This is a heavy-lift drone's centre. Datum: the crossing of the four arms' axes, z up, nose toward −y.

- Arms on the diagonals: 30 mm spigots, 28 long, their flanges seating at radius 114, each clamped by an M36 x 1.5 collar. Each arm lifts 90 N at radius 520.
- Keys, 10 long and 4 or 5 wide, enter from above at radius 107, on blocks held by M3 screws 13.5 to either side of the arm's axis.
- A 3 mm flat cross ties the socket tops together at radius 91, its upper face at z 28, by M4 screws 9 to either side of each arm's axis. The lid above it takes an M3 screw on each axis, also at radius 91.
- A panel covers the nose, by M3 screws at x ±28, z ±14.5. The port on its back, 40 x 18, reaches in through the wall.
- Circuit board, 144 x 160, underside at z −20; the arms plug into it blind. M3 screws at (±38, ±38), (0, −66) and (0, 69).
- Two bay posts bolt on below, outer faces at x ±111, by M4 screws 7.5 and 17.5 inboard, at y ±8. Wires enter each post through an 8 mm hole, 10 inboard at y 0.
- Four 10 mm battery plugs pass the floor at x ±8 and ±24, y 80.

Expect rain inside. 60 a year.

Sockets and board must line up for blind connectors, so I cut the sockets and the board's bosses from one piece of 6061 plate. At 60 a year a casting die would not pay.

An arm brings 90 N x 0.43 m = 39 N m. The cross above and the floor below are 52 mm apart and share it as 740 N of push and pull. The floor is therefore only 2 mm thick between ribs that stand 3 mm higher. Those on the diagonals are 8 mm wide and run from socket to socket. Where a board screw's hole crosses one, 5 x 5 mm is left: about 30 MPa.

Side walls are 2.5 mm; the nose wall is 4.5 mm and has a window with four M3 threads. The pocket's 6.5 mm corners suit a 12 mm cutter. Each socket is machined with the hub turned 45 degrees: thread, shoulder, then a 30 mm bore that opens into the pocket for the connector. Eight 3 mm holes drain the floor.

The model, in CadQuery:

```python
"""Hub body. The arms' left and right are as seen from in front of the nose."""

import math
import cadquery as cq

ARM_ANGLES = {"front right": -45, "rear right": 45, "rear left": 135, "front left": 225}
CLEAR = {2: 2.2, 3: 3.4, 4: 4.5, 6: 6.6}
PITCH = {2: 0.4, 3: 0.5, 4: 0.7, 5: 0.8, 6: 1}
LEAD_IN = 0.5
THREAD_DEEP = {"key block": 6, "lid": 5.5, "brace": 8.5, "clamp": 6.5, "blade pin": 9, "post top": 8, "post foot": 7.5, "stem": 7.5, "ring": 7.5, "head block": 6}
HUB_NOSE, HUB_SIDE, HUB_DIAG, HUB_H, HUB_CORNER = 98, 111, 96, 56, 6
HUB_WALL, NOSE_WALL, HUB_FLOOR, RIB_H, POCKET_R = 2.5, 4.5, 2, 3, 6.5
RIB_W, RING_RIB_W, POST_PAD_X = 8, 4, 88
SOCKET_END, SOCKET_W, SOCKET_MOUTH, SOCKET_NECK_D = 120, 44, 130, 42
SOCKET_START, SOCKET_SEAT, SOCKET_BOSS_W, SOCKET_D = 86, 114, 36, 30
COLLAR_THREAD, COLLAR_PITCH, SOCKET_THREAD_L = 36, 1.5, 13
KEY_R = 107
KEY_L = 10
KEY_SCREW_Y = 13.5
KEY_FIT = 0.1
KEYS = {-1: (5, 13.1), 1: (4, 12.3)}  # width, and height of the tip over the arm's axis: by the hand of its upper rotor, an arm takes a wide, shallow key or a narrow, deep one
BRACE_T = 3
BRACE_END_W = 30
BRACE_END_L = 12
BRACE_SCREW_Y = 9
DRAIN_D, DRAINS = 3, (24, 52)  # one in each cell of the floor
PANEL_SCREWS = (56, 29)
NOSE_WINDOW = (44, 24)
LID_SCREW_R = 91
LEAD_XS = (-24, -8, 8, 24)
LEAD_Y = 80
LEAD_HOLE = 11
BOARD_Z = -20
DECK_XY = 38
BOARD_BOSS_D = 8
DECK_HOLES = [(x * DECK_XY, y * DECK_XY) for x in (-1, 1) for y in (-1, 1)]
BOARD_SCREWS = [(0, -66), (0, 69)]
ROTORS = {  # angle at rest, and hand seen from above: 1 is anticlockwise
    "front right upper": (58, -1), "front right lower": (84, 1), "rear right upper": (162, 1), "rear right lower": (27, -1),
    "rear left upper": (44, -1), "rear left lower": (113, 1), "front left upper": (135, 1), "front left lower": (67, -1)}
ARM_HANDS = [ROTORS[f"{name} upper"][1] for name in ARM_ANGLES]
POST_SCREWS = [(x, s * 8) for x in (-17.5, -7.5) for s in (-1, 1)]  # from the post's outer face
WIRE_X = -10
WIRE_HOLE = 8


def outline(*corners, z=0):
    """A closed wire at height z through (x, y) or (x, y, radius) corners."""
    points, ends = [cq.Vector(*c[:2]) for c in corners], []
    for k, corner in enumerate(corners):
        p, r = points[k], corner[2] if len(corner) > 2 else 0
        a, b = (points[k - 1] - p).normalized(), (points[(k + 1) % len(points)] - p).normalized()
        half = a.getAngle(b) / 2
        ends.append((p + a * (r / math.tan(half)), p + (a + b).normalized() * (r / math.sin(half) - r), p + b * (r / math.tan(half))) if r else (p, None, p))
    start = ends[-1][2]
    path = cq.Workplane("XY", origin=(0, 0, z)).moveTo(start.x, start.y)
    for first, middle, last in ends:
        path = path.lineTo(first.x, first.y)
        if middle is not None:
            path = path.threePointArc(middle, last)
    return path.close()


def octagon(side, nose, diagonal, corner, rear=None):
    """The hub's plan: flats at the sides, at nose and rear, and square to each arm."""
    reach, rear = diagonal * math.sqrt(2), rear or nose
    half = [(reach - nose, -nose, corner), (side, side - reach, corner), (side, reach - side, corner), (reach - rear, rear, corner)]
    return outline(*half, *[(-x, y, r) for x, y, r in half[::-1]])


def on_arm(r, across, corner=0):
    """A corner placed along and across the rear right arm."""
    return (r - across) / math.sqrt(2), (r + across) / math.sqrt(2), corner


def placed(part, locations):
    """Copies of a part, one at each location."""
    return cq.Workplane(obj=cq.Compound.makeCompound([s.moved(place) for place in locations for s in part.solids().vals()]))


def turned(part, angles=ARM_ANGLES.values()):
    """Copies of a part turned about z: by default, from +x to each arm."""
    return placed(part, [cq.Location((0, 0, 0), (0, 0, 1), a) for a in angles])


def point_of(d):
    """Length of a 118 degree drill point."""
    return d / 2 / math.tan(math.radians(59))


def core_depth(m, deep):
    """How deep the core hole of a blind thread is drilled."""
    return deep + 2 * PITCH[m]


def tapped(m, deep, points):
    """Blind threads with their core holes, down from each point."""
    core, core_deep = m - PITCH[m], core_depth(m, deep)
    thread = (
        cq.Workplane("XZ")
        .polyline([(0, 0), (0, -core_deep - point_of(core)), (core / 2, -core_deep), (core / 2, -deep), (m / 2, -deep), (m / 2, 0)])
        .close()
        .revolve(360, (0, 0, 0), (0, 1, 0))
    )
    return placed(thread, [cq.Location(p) for p in points])


def hub_pocket(side):
    """Corners of the avionics pocket on the right of the rear right arm's axis, and on its left up to the wall at y."""
    wall, boss = HUB_DIAG - HUB_WALL, SOCKET_BOSS_W / 2
    flank = [(side, wall * math.sqrt(2) - side, POCKET_R), on_arm(wall, -boss, POCKET_R), on_arm(SOCKET_START, -boss, 0.8)]
    end = lambda y: [on_arm(SOCKET_START, boss, 0.8), on_arm(wall, boss, POCKET_R), (wall * math.sqrt(2) - y, y, POCKET_R)]
    return flank, end


def across_x(corners):
    return [*corners, *[(-x, y, r) for x, y, r in corners[::-1]]]


def across_y(corners):
    return [(x, -y, r) for x, y, r in corners[::-1]]


top, rib_top = HUB_H / 2, -HUB_H / 2 + HUB_FLOOR + RIB_H
rear_y, nose_y = HUB_NOSE - HUB_WALL, HUB_NOSE - NOSE_WALL
hub = octagon(HUB_SIDE, HUB_NOSE, HUB_DIAG, HUB_CORNER).extrude(top, both=True)

# Arm sockets, blended into the diagonal walls
half = [(HUB_DIAG - 1, -SOCKET_W / 2 - POCKET_R - 1), (HUB_DIAG, -SOCKET_W / 2 - POCKET_R - 1), (HUB_DIAG, -SOCKET_W / 2, POCKET_R), (SOCKET_END, -SOCKET_W / 2)]
socket = outline(*half, *[(c[0], -c[1], *c[2:]) for c in half[::-1]]).extrude(SOCKET_W / 2, both=True)
neck = cq.Workplane("YZ", origin=(SOCKET_END, 0, 0)).circle(SOCKET_NECK_D / 2).extrude(SOCKET_MOUTH - SOCKET_END)
hub = hub.union(turned(socket.union(neck)))

# Avionics pocket
flank, end = hub_pocket(HUB_SIDE - HUB_WALL)
hub = hub.cut(outline(*across_x(across_y(flank + end(nose_y)) + flank + end(rear_y)), z=rib_top).extrude(HUB_H))

# Floor, thinned between ribs that tie opposite sockets together
flank, end = hub_pocket(POST_PAD_X)
skew, outer, inner = RIB_W / math.sqrt(2), DECK_XY + RING_RIB_W / 2, DECK_XY - RING_RIB_W / 2
floor_z = rib_top - RIB_H
side_cell = [*flank, on_arm(SOCKET_START, -RIB_W / 2, POCKET_R), (outer, outer - skew, POCKET_R)]
hub = hub.cut(turned(outline(*across_y(side_cell), *side_cell, z=floor_z).extrude(RIB_H), (0, 180)))
for y, turn in ((rear_y, 0), (nose_y, 180)):
    end_cell = across_x([(outer - skew, outer, POCKET_R), on_arm(SOCKET_START, RIB_W / 2, POCKET_R), *end(y)])
    hub = hub.cut(turned(outline(*end_cell, z=floor_z).extrude(RIB_H), [turn]))
inner_cell = outline((skew, 0, POCKET_R), (inner, skew - inner, POCKET_R), (inner, inner - skew, POCKET_R), z=floor_z).extrude(RIB_H)
hub = hub.cut(turned(inner_cell, (0, 90, 180, 270)))

# Bosses for the backplane
hub = (
    hub.union(cq.Workplane("XY", origin=(0, 0, floor_z)).pushPoints(BOARD_SCREWS).circle(BOARD_BOSS_D / 2).extrude(BOARD_Z - floor_z))
    .union(cq.Workplane("XY", origin=(0, 0, rib_top)).pushPoints(DECK_HOLES).circle(BOARD_BOSS_D / 2 - 0.5).extrude(BOARD_Z - rib_top))
    .cut(cq.Workplane("XY", origin=(0, 0, BOARD_Z)).pushPoints(DECK_HOLES + BOARD_SCREWS).circle(1.5).extrude(-top - BOARD_Z))
)

# Each socket: a long seat that takes the arm's moment, a shoulder, and M36 x 1.5 for the collar
seat_r, core_r, thread_r = SOCKET_D / 2, (COLLAR_THREAD - COLLAR_PITCH) / 2, COLLAR_THREAD / 2
bore = (
    cq.Workplane("XY")
    .polyline([
        (SOCKET_START - 1, 0), (SOCKET_START - 1, seat_r), (SOCKET_SEAT - LEAD_IN, seat_r), (SOCKET_SEAT, seat_r + LEAD_IN),
        (SOCKET_SEAT, core_r), (SOCKET_MOUTH - SOCKET_THREAD_L, core_r), (SOCKET_MOUTH - SOCKET_THREAD_L, thread_r),
        (SOCKET_MOUTH - LEAD_IN, thread_r), (SOCKET_MOUTH, thread_r + LEAD_IN), (SOCKET_MOUTH, 0)])
    .close()
    .revolve(360, (0, 0, 0), (1, 0, 0))
)
hub = hub.cut(turned(bore))
hub = hub.cut(turned(tapped(3, THREAD_DEEP["key block"], [(KEY_R, y, SOCKET_W / 2) for y in (-KEY_SCREW_Y, KEY_SCREW_Y)])))
for a, hand in zip(ARM_ANGLES.values(), ARM_HANDS):
    key_slot = cq.Workplane("XY", origin=(KEY_R, 0, SOCKET_W / 2)).slot2D(KEY_L + KEY_FIT, KEYS[hand][0] + KEY_FIT).extrude(-SOCKET_W / 2)
    hub = hub.cut(turned(key_slot, [a]))

# Seats for the brace, with its threads and the lid's
brace_z = top - BRACE_T
brace_seat = cq.Workplane("XY", origin=(LID_SCREW_R, 0, brace_z)).box(BRACE_END_L, BRACE_END_W + 0.2, BRACE_T, centered=(True, True, False))
hub = (
    hub.cut(turned(brace_seat))
    .cut(turned(tapped(3, THREAD_DEEP["lid"], [(LID_SCREW_R, 0, brace_z)])))
    .cut(turned(tapped(4, THREAD_DEEP["brace"], [(LID_SCREW_R, y, brace_z) for y in (-BRACE_SCREW_Y, BRACE_SCREW_Y)])))
)

# Window and threads for the end panel
nose = cq.Workplane("XZ", origin=(0, -HUB_NOSE, 0))
hub = (
    hub.cut(nose.rect(*NOSE_WINDOW).extrude(-NOSE_WALL - 1).edges("|Y").fillet(4))
    .cut(cq.Workplane("XZ", origin=(0, -HUB_NOSE, 0)).rarray(*PANEL_SCREWS, 2, 2).circle(1.5).extrude(-NOSE_WALL - 1))
)

# Holes in the floor: post screws, wires to the posts, battery leads, drains
floor_holes = (
    cq.Workplane("XY", origin=(0, 0, -top))
    .pushPoints([(s * (HUB_SIDE + x), y) for s in (-1, 1) for x, y in POST_SCREWS])
    .circle(CLEAR[4] / 2)
    .pushPoints([(s * (HUB_SIDE + WIRE_X), 0) for s in (-1, 1)])
    .circle(WIRE_HOLE / 2)
    .pushPoints([(x, LEAD_Y) for x in LEAD_XS])
    .circle(LEAD_HOLE / 2)
    .pushPoints([p for r in DRAINS for p in ((r, 0), (0, r), (-r, 0), (0, -r))])
    .circle(DRAIN_D / 2)
    .extrude(HUB_FLOOR + RIB_H)
)
hub = hub.cut(floor_holes)

result = hub
```
